On each end of a tracked carrier's two drive shafts, a washer keeps a splined hub pressed against its bearing, so 800 are needed a year. Taking the hub's end face as datum, the splined bore opens to 44 mm in a face at least 72 mm across, and the shaft stops 2 mm inside; an M16 bolt, 35 mm long with a head 24 mm across flats, pulls the washer down with about 60 kN and must keep at least 16 mm of thread in the shaft. Some of the washers sit in gear oil, the others in mud.

The washer has to bridge a 44 mm opening under a 60 kN bolt without dishing, because a dished washer loses the clamp. A 58 mm outside diameter gives a ring 7 mm wide on the hub, at about 53 MPa, and stays inside the hub's face. The hole is 17 mm for the M16 bolt.

Bending sets the thickness. The load passes from a radius of about 10 mm under the head to about 25.5 mm on the hub, so a section across the diameter carries 60 kN / π × 15.2 mm = 290 N m. At 12.7 mm thick that is about 265 MPa, which C45 plate holds. At 9.5 mm it would be about 470 MPa, and the washer would yield.

With this thickness 20 mm of thread stays in the shaft. A plain ring is quickest cut by laser from plate. Zinc plating protects those in the mud.

The part in FreeCAD (millimetres):

```python
"""End washer."""

import FreeCAD as App
import Part
from FreeCAD import Vector

PLATE = 12.7
END_WASHER = PLATE

outer = 58
inner = 17
z0 = 0
z1 = END_WASHER

washer = Part.makeCylinder(outer / 2, z1 - z0, Vector(0, 0, z0))
bore = Part.makeCylinder(inner / 2, z1 - z0, Vector(0, 0, z0))

result = washer.cut(bore)
Part.show(result)
```
